Each of a drone's six arms is a 40 mm aluminium tube, held at its root by two of these pieces, one above and one below. We need 7,200 a year.

Measured from the tube's axis and the clamp's middle, 106 mm from the machine's centre:
- Frame plates, 2 mm thick, lie 25 mm above and below the axis. Each has 8 mm locating holes on the axis line at ±24 mm, and M5 bolts pass both at ±24 mm along and ±25 mm across.
- The tube has a hole for an M4 screw in its top, 24 mm inboard, to stop it turning.
- The rotor lifts with up to 167 N, 754 mm outboard.
- Plugs fill the space within 68 mm of the machine's centre.
- The tube must be gripped on the bench, before the plates go on.

At 7,200 a year a die pays, and it pays best if upper and lower halves are the same piece. So one ear is tapped M4 and the other drilled clear: turn one half over and each tapped ear meets a clear one. The two screws pull across a 1 mm gap and grip the tube on the bench.

The grip is 60 mm long, which spreads the moment of 167 N x 724 mm = 121 N m at its outer edge. It starts 76 mm from the centre, clear of the plugs.

The shell over the tube is only 2 mm thick. Four tapered columns, 10.6 to 9.4 mm in diameter, take the M5 bolts' clamping from the plates, and 3.2 mm webs pass it on to the shell and so to the tube, since the halves never touch.

Two pilots enter the plate's 8 mm holes. The inboard one is drilled for the M4 screw that keys the tube. A380 casts these thin walls well; only the screw holes are drilled afterwards.

The part in build123d (millimetres):

```python
"""Root clamp. Half a tube clamp; one ear is tapped and the other clear, so two alike make a pair"""

import functools
import math
from build123d import *

CLEAR = {3: 3.4, 4: 4.5, 5: 5.5, 6: 6.6}            # ISO 273 clearance holes
TUBE_D = 40
CLAMP_MID, CLAMP_LENGTH, CLAMP_PITCH, CLAMP_BOLT = 106, 60, 48, 25
CLAMP_H, CLAMP_WALL, CLAMP_GAP = 25, 2, 0.5
CLAMP_EAR, CLAMP_EAR_H = 10, 8                        # an ear on each side, for a pinch screw across the gap
CLAMP_AT = (CLAMP_MID - CLAMP_PITCH / 2, CLAMP_MID + CLAMP_PITCH / 2)
KEY_AT = CLAMP_AT[0]                 # at the tube's inner end, where it isn't bent
PLATE_T = 2
PILOT_HOLE = 8
DECK = CLAMP_H + PLATE_T
SIDES = (1, -1)


def tan(degrees):
    return math.tan(math.radians(degrees))


def four(x, y):
    return [(x, y), (-x, y), (-x, -y), (x, -y)]


def outline(points, plane=Plane.XY, corner=0):
    area = sum(a[0] * b[1] - a[1] * b[0] for a, b in zip(points, points[1:] + points[:1]))
    with BuildSketch(plane) as sketch:
        Polygon(*(points if area > 0 else points[::-1]), align=None)
        if corner:
            fillet(sketch.vertices(), corner)
    return sketch.sketch


def rod(d, start, end, mode=Mode.ADD, end_d=None):
    """A cylinder or cone between two points."""
    way = Vector(end) - Vector(start)
    plane = Plane(start, z_dir=way)
    return add(Solid.make_cone(d / 2, end_d / 2, way.length, plane) if end_d else Solid.make_cylinder(d / 2, way.length, plane), mode=mode)


def bore(d, start, end, end_d=None):
    return rod(d, start, end, Mode.SUBTRACT, end_d)


def drafted(sketch, height, draft, plane=Plane.XY, both=False, mode=Mode.ADD):
    """Extrudes a sketch from a plane with draft, up (height > 0), down, or both ways."""
    up = Solid.extrude_taper(sketch.face(), (0, 0, abs(height)), draft) if draft else Solid.extrude(sketch.face(), (0, 0, abs(height)))
    solid = up.fuse(up.mirror(Plane.XY)) if both else up if height > 0 else up.mirror(Plane.XY)
    return add(plane.location * solid, mode=mode)


CLAMP_COLUMNS = four(CLAMP_PITCH / 2, CLAMP_BOLT)


@functools.cache
def cast_root_clamp():
    """The upper half, over a tube along x; two screws in its ears draw it to the other half, four bolts pass its columns, and two pilots stand in the plate."""
    with BuildPart() as part:
        add(barrel(TUBE_D / 2 + CLAMP_WALL, -CLAMP_LENGTH / 2, CLAMP_LENGTH / 2, 1, 1.5))
        for x in (-CLAMP_PITCH / 2, CLAMP_PITCH / 2):
            with BuildSketch(mode=Mode.PRIVATE) as web:
                with Locations((x, 0)):
                    Rectangle(3.2, 2 * CLAMP_BOLT)
            drafted(web.sketch, CLAMP_H, 1.5)
            rod(PILOT_HOLE + 0.1, (x, 0, TUBE_D / 2), (x, 0, DECK), end_d=PILOT_HOLE - 0.3)
        with BuildSketch(mode=Mode.PRIVATE) as ears:
            SlotCenterToCenter(2 * CLAMP_BOLT, CLAMP_EAR, rotation=90)
        drafted(ears.sketch, CLAMP_EAR_H, 2)
        for side in SIDES:
            bore(3.1, (0, side * CLAMP_BOLT, 0), (0, side * CLAMP_BOLT, CLAMP_EAR_H), 2.5)
        for x, y in CLAMP_COLUMNS:
            rod(10.6, (x, y, 0), (x, y, CLAMP_H), end_d=9.4)
            bore(CLEAR[5] + 1.5, (x, y, 0), (x, y, CLAMP_H), CLEAR[5])
        bore(3.1, (KEY_AT - CLAMP_MID, 0, DECK), (KEY_AT - CLAMP_MID, 0, TUBE_D / 2 + 1), 2.5)
        bore(TUBE_D, (-CLAMP_LENGTH, 0, 0), (CLAMP_LENGTH, 0, 0))
        split(bisect_by=Plane.XY.offset(CLAMP_GAP), keep=Keep.TOP)
    return part.part


def barrel(r, start, end, way, draft):
    """The half of a cylinder along x that lies above (way 1) or below the parting, with drafted ends."""
    with BuildPart() as part:
        rod(2 * r, (start - 1, 0, 0), (end + 1, 0, 0))
        lean = 30 * tan(draft)
        extrude(outline([(start, 0), (end, 0), (end - lean, way * 30), (start + lean, way * 30)], Plane.XZ), 30, both=True, mode=Mode.INTERSECT)
    return part.part


with BuildPart() as part:
    add(cast_root_clamp())
    bore(4, (KEY_AT - CLAMP_MID, 0, 0), (KEY_AT - CLAMP_MID, 0, DECK))
    for d, side in zip((CLEAR[4], 4), SIDES):
        bore(d, (0, side * CLAMP_BOLT, 0), (0, side * CLAMP_BOLT, CLAMP_EAR_H))

result = part.part
```
